Design the casing piece that joins a servo motor to its planetary gearbox. Datum is the motor's face; the gears are on the minus side.

Motor: 130 mm square, pilot 110 x 5 mm, four M8 screws on a 145 mm circle. Its shaft is gripped by a 50 mm collar turning between -34 and -20 mm. The collar's M6 screw, 18.5 mm above the axis at -27, is tightened from the side after the motor is on.

Input shaft: bearing 30 x 47 x 9 from -58 to -49 mm, seal 30 x 50 x 7 from -44.5 to -37.5.

Gears: the ring gear's face is at -69 mm, 86 mm outside, with a 69 mm register 3.5 mm deep. Four M5 screws on the centre lines and three 5 mm dowels at 45, 135 and 225° share a 77 mm circle; the dowels stand 5 mm proud. The carrier, 62 mm across, ends at -62; the planets, reaching 34.2 mm out, at -72.5.

It carries 18 N m and a 7.4 kg motor. Dusty shop, 5,000 a year.

The shape is a square box at the motor end and a round neck at the gear end, full of pockets, so it is die-cast in A380 and cored from both faces. Registers, bearing seat and seal seat are then turned.

The motor's pilot enters a 110 mm recess, 6 mm deep. The M8 threads are 16 mm long, twice their diameter, because aluminium is soft. The bearing lies in a 46.99 mm bore between a shoulder at -58 mm and a circlip. The seal sits behind it and keeps the grease in when the motor is off.

The clamp screw is reached through a 19 mm side hole, with a 21.5 mm seat for a plug. At the gears a 68.94 mm spigot is only 2.5 mm long; it ends 1 mm from the planets, which reach further out than its bore. A 65 mm recess leaves 1 mm behind the carrier. The M5 heads sit on spot-faced seats inside the box, and the dowel holes are 6 mm deep.

The part in CadQuery (millimetres):

```python
"""Adapter."""

from math import cos, radians, sin, tan
import cadquery as cq

STOCK = 0.5  # left on a die casting where it is machined
DRAFT = 1.5
CAST_R = 0.8
BLEND = 0.6
SLIP = 0.06
LIGHT_FIT = 0.01
TRACK_RELIEF = 0.1
CLEAR = {3: 3.4, 4: 4.5, 5: 5.5, 6: 6.6, 8: 9}
PITCH = {3: 0.5, 4: 0.7, 5: 0.8, 6: 1, 8: 1.25}
ADAPTER_T = 39
NECK_L = 30
X_NECK = -ADAPTER_T - NECK_L
INPUT_BEARING = (30, 47, 9)  # 6906
INPUT_SEAL = (30, 50, 7)
CLIP_47 = (49.5, 41.5, 1.75)
CLIP_PLAY = 0.1
FRAME = 130
PILOT_D, PILOT_H, BOLT_PCD = 110, 5, 145
TIE_SEAT_D = 10
BARREL_D, NECK_D, CORNER_D, SIDE_DRAFT = 86, 92, 165, 0.8
ADAPTER_FLOOR = -34
CASE_SEAT = -34.5
CASE_PCD = 77
DOWEL_D = 5
DOWEL_ANGLES = (45, 135, 225)
CASE_SPIGOT_D = 69
CASE_SPIGOT_H = 2.5
X_PLUG, PLUG_UP, PLUG_HOLE, PLUG_SEAT_D, PLUG_SEAT = -27, 14, 19, 21.5, 2
PANEL_H, PANEL_SPAN, PANEL_L, PANEL_R = 0.2, (-3, 49), 38.4, 3  # the seam of the die's insert round the plug
X_CAGE_END = -62
CAGE_ROOM_D = 65
X_INPUT_BEARING, X_INPUT_SEAL = -58, -44.5


def polar(r, angle):
    return r * cos(radians(angle)), r * sin(radians(angle))


def pinwheel(x, y):
    return [(x, y), (-y, x), (-x, -y), (y, -x)]


BOLTS = pinwheel(*polar(BOLT_PCD / 2, 45))
CASE_SCREWS = pinwheel(CASE_PCD / 2, 0)
DOWELS = [polar(CASE_PCD / 2, a) for a in DOWEL_ANGLES]


def stepped(start, steps, side=1, edge=0.5):
    """Points (radius, z) of a turned surface from its steps (diameter, end): side 1 a shaft, -1 a bore. Outside corners are chamfered."""
    points = []
    for k, (d, end) in enumerate(steps):
        for z, way, other in ((start, 1, k - 1), (end, -1, k + 1)):
            rise = side * (d - steps[other][0]) / 2 if 0 <= other < len(steps) else 1e3
            c = min(edge, 0.6 * rise, 0.4 * (end - start))
            points += [(d / 2 - side * c, z), (d / 2, z + way * c)][::way] if c and rise > TRACK_RELIEF else [(d / 2, z)]
        start = end
    return points


def section(outside, inside=None):
    """The half section between two lines of points (radius, z), or between one and the axis."""
    inside = inside or [(0, outside[0][1]), (0, outside[-1][1])]
    return cq.Workplane("XZ").polyline([*outside, *inside[::-1]]).close()


def band(d1, d2, z, width):
    """The half section of a plain ring or groove."""
    return section([(max(d1, d2) / 2, z), (max(d1, d2) / 2, z + width)], [(min(d1, d2) / 2, z), (min(d1, d2) / 2, z + width)])


def spigot(d, shoulder, end, play=SLIP):
    """Points of a turned spigot that slips into a bore of d, from its shoulder to its chamfered end."""
    r, way = (d - play) / 2, 1 if end > shoulder else -1
    return [(r, shoulder), (r, end - 0.5 * way), (r - 0.5, end)]


def around(points):
    """All that lies outside a turned surface."""
    return section([(FRAME, points[0][1]), (FRAME, points[-1][1])], points)


def leaning(r, z0, z1, angle):
    """A drafted wall: radius r at z0, growing by the angle on the way to z1."""
    return [(r, z0), (r + abs(z1 - z0) * tan(radians(angle)), z1)]


def blind(d, thread):
    """Depth of the tap drill for a full thread of that length."""
    return thread + 3 * PITCH[d]


def tapped(d, thread):
    """A blind tapped hole down from z = 0, with the 140 degree point of its drill; it shows its major diameter."""
    drill, drilled = d - PITCH[d], blind(d, thread)
    wall = [(d / 2, 0), (d / 2, -thread), (drill / 2, -thread), (drill / 2, -drilled)]
    return section(wall, [(0, 0), (0, -drilled - drill / 2 * tan(radians(20)))]).revolve()


def cored(d, z0, z1):
    """A tapered core pin that enters at z0."""
    return section(leaning(d / 2, z0, z1, -2)).revolve()


def pockets(outline, inner, ribs, bosses, z0, z1, corner=1.5, draft=2):
    """Cores that keep a casting's walls even: what is left of the outline outside a circle, a cross of ribs and round bosses (place, radius), from z0 to its floor at z1. The outline comes inset by the corner radius."""
    middles = outline.circle(inner + corner, mode="s")
    if ribs:
        middles = middles.rect(2 * FRAME, ribs + 2 * corner, mode="s")
        middles = middles.rect(ribs + 2 * corner, 2 * FRAME, mode="s")
    for place, radius in bosses:
        middles = middles.push([place]).circle(radius + corner, mode="s").reset()
    cores = []
    for middle in middles.clean():
        if middle.Area() > 5:
            mouth = cq.Sketch().face(middle.outerWire().offset2D(corner)[0])
            core = cq.Workplane(origin=(0, 0, z0)).placeSketch(mouth).extrude(z1 - z0, taper=draft)
            cores.append(core.faces(">Z" if z1 > z0 else "<Z").edges().fillet(CAST_R))
    return cores


def inside_corners(part):
    """The sharp hollow edges, which a casting has rounded."""
    sides = {}
    for face in part.solids().val().Faces():
        for edge in face.Edges():
            sides.setdefault(edge.hashCode(), (edge, []))[1].append(face)
    corners = []
    for edge, faces in sides.values():
        if len(faces) == 2 and edge.Length() > 0.01:
            middle = edge.positionAt(0.5)
            a, b = (face.normalAt(middle).normalized() for face in faces)
            if a.dot(b) < 0.9:
                # at a hollow edge the first face runs the way the second one looks
                step = (b - a * a.dot(b)) * 0.02
                ahead, behind = (
                    faces[0].distance(cq.Vertex.makeVertex(*point.toTuple())) for point in (middle + step, middle - step)
                )
                if ahead < behind:
                    corners.append(edge)
    return corners


X_SPIGOT, X_SEAL_BOSS = X_NECK - CASE_SPIGOT_H, X_INPUT_SEAL + INPUT_SEAL[2] + 0.5
X_CAGE_ROOM = X_CAGE_END + 1
ADAPTER_BORE = [(43, X_INPUT_BEARING), (INPUT_BEARING[1] - LIGHT_FIT, X_INPUT_SEAL), (INPUT_SEAL[1], X_SEAL_BOSS)]
ADAPTER_SEATS = [(ADAPTER_BORE[0][0] / 2, X_CAGE_ROOM - 0.5)] + stepped(X_CAGE_ROOM, ADAPTER_BORE, -1)[2:]
ADAPTER_GROOVE = (CLIP_47[0], X_INPUT_BEARING + INPUT_BEARING[2], CLIP_47[2] + CLIP_PLAY)
RECESS_DEPTH, BOLT_THREAD, DOWEL_DEPTH, BAY = PILOT_H + 1, 16, 6, 26
DOWEL_HOLE = DOWEL_D + 0.02
PLUG_PLANE = cq.Plane(origin=(-FRAME / 2, PLUG_UP, X_PLUG), xDir=(0, 1, 0), normal=(-1, 0, 0))


def cut_square(inset):
    return cq.Sketch().rect(FRAME - 2 * inset, FRAME - 2 * inset).circle(CORNER_D / 2 - inset, mode="i")


def adapter_casting():
    # cored from both faces
    screws = [(p, 5.5) for p in CASE_SCREWS]
    cores = pockets(cut_square(4.5 + 2.5), PILOT_D / 2 + 3, 2 * BAY + 7, [(p, 7.5) for p in BOLTS], STOCK, ADAPTER_FLOOR, 2.5, 1.5)
    cores += pockets(cq.Sketch().circle(40 - 2.5), 29, 4, screws, ADAPTER_FLOOR, X_INPUT_BEARING - 1, 2.5)
    cores += pockets(cq.Sketch().circle(40.6 - 1.4), 36.6, 0, screws + [(p, 4.5) for p in DOWELS], X_NECK - STOCK, X_NECK + 5, 1.4)
    mouth = (
        cq.Sketch()
        .circle(PILOT_D / 2 - STOCK)
        .rect(FRAME - 11, 2 * BAY)
        .rect(2 * BAY, FRAME - 11)
        .clean()
        .vertices()
        .fillet(3)
    )
    room = cq.Workplane(origin=(0, 0, STOCK)).placeSketch(mouth).extrude(ADAPTER_FLOOR - STOCK, taper=DRAFT)
    adapter = (
        cq.Workplane(origin=(0, 0, STOCK))
        .placeSketch(cut_square(0))
        .extrude(-ADAPTER_T - STOCK, taper=SIDE_DRAFT)
        .faces("<Z")
        .edges()
        .chamfer(1)
    )
    adapter = adapter.union(section([(BARREL_D / 2, X_NECK - STOCK), (NECK_D / 2, -ADAPTER_T - 2), (NECK_D / 2 + 2, -ADAPTER_T)]).revolve())
    adapter = adapter.union(section(leaning(CASE_SPIGOT_D / 2 + STOCK, X_SPIGOT - STOCK, X_NECK, DRAFT)).revolve())
    # room for the clamp, stepped bore and pockets
    adapter = adapter.cut(room)
    bore = [*leaning(27, ADAPTER_FLOOR, X_SEAL_BOSS, -10), *leaning(INPUT_SEAL[1] / 2 - STOCK, X_SEAL_BOSS, X_INPUT_SEAL + STOCK, -2), *leaning(INPUT_BEARING[1] / 2 - STOCK, X_INPUT_SEAL + STOCK, X_INPUT_BEARING + STOCK, -2)]
    bore += [*leaning(21, X_INPUT_BEARING + STOCK, X_CAGE_ROOM, -2), *leaning(CAGE_ROOM_D / 2, X_SPIGOT - STOCK, X_CAGE_ROOM, -2)[::-1]]
    adapter = adapter.cut(section(bore).revolve())
    for core in cores:
        adapter = adapter.cut(core)
    for places, d, z0, z1 in ((BOLTS, 6.2, STOCK, -BOLT_THREAD - 4), (BOLTS, 8, -ADAPTER_T, -BOLT_THREAD - 9), (CASE_SCREWS, 5, ADAPTER_FLOOR, X_NECK + 19), (CASE_SCREWS, 5, X_NECK - STOCK, X_NECK + 17)):
        for x, y in places:
            adapter = adapter.cut(cored(d, z0, z1).translate((x, y, 0)))
    adapter = adapter.newObject(inside_corners(adapter)).fillet(BLEND)
    panel = (
        cq.Sketch()
        .push([(sum(PANEL_SPAN) / 2, PANEL_L / 2)])
        .rect(PANEL_SPAN[1] - PANEL_SPAN[0], PANEL_L)
        .reset()
        .vertices(">Y")
        .fillet(PANEL_R)
    )
    side = cq.Plane(origin=(-FRAME / 2, 0, STOCK), xDir=(0, 1, 0), normal=(-cos(radians(SIDE_DRAFT)), 0, -sin(radians(SIDE_DRAFT))))
    return adapter.union(cq.Workplane(side).placeSketch(panel).extrude(PANEL_H, both=True))


adapter = (
    adapter_casting()
    .intersect(cq.Workplane(origin=(0, 0, X_SPIGOT)).rect(2 * FRAME, 2 * FRAME).extrude(-X_SPIGOT))
    .cut(section([(PILOT_D / 2, -RECESS_DEPTH)] + stepped(-RECESS_DEPTH, [(PILOT_D, 0)], -1)[2:]).revolve())
    .cut(around(spigot(CASE_SPIGOT_D, X_NECK, X_SPIGOT)).revolve())
    .cut(section(ADAPTER_SEATS).revolve())
    .cut(band(0, *ADAPTER_GROOVE).revolve())
)
for x, y in BOLTS:
    adapter = adapter.cut(tapped(8, BOLT_THREAD).translate((x, y, 0)))
adapter = (
    adapter.copyWorkplane(cq.Workplane(origin=(0, 0, ADAPTER_FLOOR)))
    .pushPoints(CASE_SCREWS)
    .cboreHole(CLEAR[5], TIE_SEAT_D, ADAPTER_FLOOR - CASE_SEAT)
)
adapter = adapter.cut(cq.Workplane(origin=(0, 0, X_NECK)).pushPoints(DOWELS).circle(DOWEL_HOLE / 2).extrude(DOWEL_DEPTH))
adapter = adapter.copyWorkplane(cq.Workplane(PLUG_PLANE)).cboreHole(PLUG_HOLE, PLUG_SEAT_D, PLUG_SEAT, 20)

result = adapter
```
